- Rear wall of a patrol robot's upper body, with the small ledge above it.
- Datum: the middle of the lower edge; heights run along the slope. The wall leans forward by 10 degrees.
- It stands on the waist ring, a level steel plate 3 mm thick, and is welded to it.
- Side walls meet it 286 mm out at the bottom and 200 mm out at 351 up. From there a level ledge runs 51 mm forward to the next panel.
- A removable door of 440 × 210 mm, centred 112 up, lies on a gasket 24 mm wide. It needs twelve M5 threads in a 416 × 186 rectangle. Hands pass through to plug in leads.
- Camera port of 72.4 mm, 266 up.
- Two emergency stop buttons of 22 mm, 125 to each side, 282 up, struck hard.
- Rain. 150 a year.

The ledge catches rain, so I don't want a seam along its outer edge. Wall and ledge are one sheet, folded once by about 80 degrees with a 2 mm inner radius. That fold also stiffens the wall just above the stop buttons, where it is struck.

The sheet is 1.52 mm DC01, laser cut with all openings before folding. The sides stand back by the thickness of the side walls, plus 0.1 mm for the weld.

The door's opening is 392 × 162 mm with 10 mm corners, which leaves a 24 mm rim for the gasket. The laser leaves sharp edges, and hands pass through here, so the opening's edges are broken by 0.3 mm on both sides before the sheet is folded; 23.7 mm of the rim stays flat under the gasket. The sheet is too thin for M5 threads, so twelve 6.4 mm holes take pressed-in nuts. The camera's hole is 73 mm and the buttons' 22.3. About 13 mm of steel remains between the door and the camera, which decides how high the door can sit.

The model, in CadQuery:

```python
"""Back panel, drawn where it stands on the robot: z is the height above the ground, and y runs backward.
The middle of its lower edge, the brief's datum, lies at about (0, 478, 698)."""

import math
import cadquery as cq

SKIN = 1.52
PLATE = 3.04
GASKET = 2
SKIN_R = 2  # inner radius of the sharp creases
WELD_GAP = 0.1
EDGE_BREAK = 0.3  # on both sides of the door's opening, brushed before folding
CLINCH = {3: (4.2, 6.3, 1.5), 4: (5.4, 7.9, 2), 5: (6.4, 8.7, 2), 6: (8.7, 11, 4)}  # self-clinching nuts: shank, body, height
SIDES = (1, -1)
DECK_Z = 693
HATCH = (440, 210)
DOOR_Z = 808
HATCH_RIM = 24
HATCH_HOLES = [(104 * k, y) for k in range(-2, 3) for y in (-93, 0, 93) if y or abs(k) == 2]
WAIST_Z = DECK_Z + GASKET + PLATE
WAIST_HALF, FLANK_LEAN = 286, 14
NAPE_Y, LEDGE_Y, LEDGE_Z, BACK_Y = 364, 415, 1043, 478
PORT_D = 73
BUTTON_HOLE = 22.3

BACK_LEAN = math.degrees(math.atan2(BACK_Y - LEDGE_Y, LEDGE_Z - WAIST_Z))


def sin(degrees):
    return math.sin(math.radians(degrees))


def cos(degrees):
    return math.cos(math.radians(degrees))


def tan(degrees):
    return math.tan(math.radians(degrees))


def both(half):
    """A closed outline from its right half."""
    return [*half, *[(-p[0], *p[1:]) for p in reversed(half) if p[0]]]


def flank_x(z):
    return WAIST_HALF - (z - WAIST_Z) * tan(FLANK_LEAN)


def up(z):
    """The distance from the door's middle to height z, along the leaning back."""
    return (z - DOOR_Z) / cos(BACK_LEAN)


DOOR_SEAT = cq.Plane(
    origin=(0, LEDGE_Y + (LEDGE_Z - DOOR_Z) * tan(BACK_LEAN), DOOR_Z),
    xDir=(-1, 0, 0),
    normal=(0, cos(BACK_LEAN), sin(BACK_LEAN)),
)
PORT = (0, up(960))
STOPS = [(s * 125, up(975)) for s in SIDES]


def make_back(setback):
    """The leaning wall, cut short so that its inner edge stands on the waist ring."""
    lift = SKIN * sin(BACK_LEAN) + 0.02
    turn = math.acos(sin(BACK_LEAN) * sin(FLANK_LEAN))  # between the back and a flank
    inset = (SKIN * math.sin(turn) + WELD_GAP) * math.hypot(1, tan(FLANK_LEAN) * cos(BACK_LEAN))
    heights = (LEDGE_Z - setback * cos(BACK_LEAN), WAIST_Z + lift)
    outline = both([(flank_x(z) - inset, up(z)) for z in heights])
    return cq.Workplane(DOOR_SEAT).polyline(outline).close().extrude(-SKIN)


def make_ledge(setback):
    """The ledge with the bend that leads down to the back."""
    half_wide = flank_x(LEDGE_Z) - SKIN * cos(FLANK_LEAN) - WELD_GAP
    front, bend_y, bend_z = NAPE_Y + WELD_GAP, LEDGE_Y - setback, LEDGE_Z - SKIN_R - SKIN
    middle = (90 + BACK_LEAN) / 2

    def around(radius, angle):
        return (bend_y + radius * cos(angle), bend_z + radius * sin(angle))

    return (
        cq.Workplane("YZ")
        .moveTo(front, LEDGE_Z)
        .lineTo(bend_y, LEDGE_Z)
        .threePointArc(around(SKIN_R + SKIN, middle), around(SKIN_R + SKIN, BACK_LEAN))
        .lineTo(*around(SKIN_R, BACK_LEAN))
        .threePointArc(around(SKIN_R, middle), (bend_y, LEDGE_Z - SKIN))
        .lineTo(front, LEDGE_Z - SKIN)
        .close()
        .extrude(half_wide, both=True)
    )


def make_back_panel():
    setback = (SKIN_R + SKIN) * tan((90 - BACK_LEAN) / 2)  # from the sharp corner to the start of the bend
    panel = (
        make_back(setback)
        .union(make_ledge(setback), tol=1e-5)
        .pushPoints([PORT]).hole(PORT_D, 5)
        .pushPoints(STOPS).hole(BUTTON_HOLE, 5)
        .pushPoints(HATCH_HOLES).hole(CLINCH[5][0], 5)
    )
    opening = (
        cq.Workplane(DOOR_SEAT)
        .rect(HATCH[0] - 2 * HATCH_RIM, HATCH[1] - 2 * HATCH_RIM)
        .extrude(2 * SKIN, both=True)
        .edges(cq.selectors.ParallelDirSelector(DOOR_SEAT.zDir))
        .fillet(10)
    )
    half_wide, half_high = (size / 2 - HATCH_RIM + 1 for size in HATCH)  # reaches just past the opening, short of the nuts' holes
    return (
        panel.cut(opening)
        .edges()
        .filter(lambda edge: edge.Length() > 2 * SKIN and abs(edge.Center().x) < half_wide and abs(edge.Center().z - DOOR_Z) < half_high)
        .chamfer(EDGE_BREAK)  # hands pass through it
    )


result = make_back_panel()
```
